Each of a robot's two batteries (2.4 kg, 95 mm high) slides in from the side between a floor plate and a deck 120 mm above it. Two things are needed for each: a stop on the floor behind the battery's inner end, and under the deck a fixed M4 thread for the screw that holds the battery's clamp, with a face for the clamp to seat on. Floor plate and deck have M4 threads in pairs 22 mm apart, 12 mm behind the stop face or seat. The clamp's screw runs square to the seat, 14.5 mm below the deck, over the battery's lid. If the robot lies on its side, the stop takes the battery's whole weight, 24 N. Forty pieces a year in all.

Both jobs need an upright face on a foot with two screws, so one angle does both: standing on the floor it is the stop, and hung from the deck it is the clamp's seat.

It is laser-cut from 1.52 mm aluminium and bent once, 40 mm wide with a 20 mm foot. The upright is 22 mm high, which leaves 3 mm for the battery to slide in under the upper one.

A 5.4 mm hole in the upright, 14.5 mm from the foot's underside, takes a self-clinching M4 nut, so nobody has to hold a nut in that gap. The floor stops have the hole too and leave it empty, which saves a second part number. The foot's 4.5 mm holes lie on either side of the nut, so a driver passes it.

The part in build123d (millimetres):

```python
"""Battery chock. One on the floor plate stops the battery; one under the deck has the nut for its clamp."""

from build123d import *

SHEET = 1.52
BEND_R = 2.5
CLEAR = {2: 2.4, 3: 3.4, 4: 4.5, 5: 5.5}  # ISO 273 medium
CLINCH = {4: (5.4, 7.9), 5: (6.4, 8.7)}  # shank and body of self-clinching nuts
CHOCK = (40, 20, 22)  # long, foot, high
CHOCK_SCREWS = [(12, -11), (12, 11)]
CHOCK_NUT = 14.5  # up its back


def holes(points, d, z=0):
    with Locations(*[(x, y, z) for x, y in points]):
        Hole(d / 2)


def bent_strip(line, thickness, width):
    """Sheet that is bent along a middle line in x and z, and is so wide in y."""
    with BuildLine() as path:
        FilletPolyline(*line, radius=BEND_R + thickness / 2)
    middle = path.wire()
    sides = [middle.offset_2d(thickness / 2, side=side, closed=False) for side in (Side.LEFT, Side.RIGHT)]
    with BuildPart() as strip:
        with BuildSketch(Plane.XZ):
            with BuildLine():
                add(sides)
                for end in (0, 1):
                    across = (middle % end).rotate(Axis.Z, 90) * thickness / 2
                    Line(middle @ end - across, middle @ end + across)
            make_face()
        extrude(amount=width / 2, both=True)
    return strip.part


def chock_line():
    return [(SHEET / 2, CHOCK[2]), (SHEET / 2, SHEET / 2), (CHOCK[1], SHEET / 2)]


with BuildPart() as chock:
    add(bent_strip(chock_line(), SHEET, CHOCK[0]))
    holes(CHOCK_SCREWS, CLEAR[4])
    with Locations(Pos(0, 0, CHOCK_NUT) * Rot(0, 90, 0)):
        Hole(CLINCH[4][0] / 2, 2 * SHEET)

result = chock.part
```
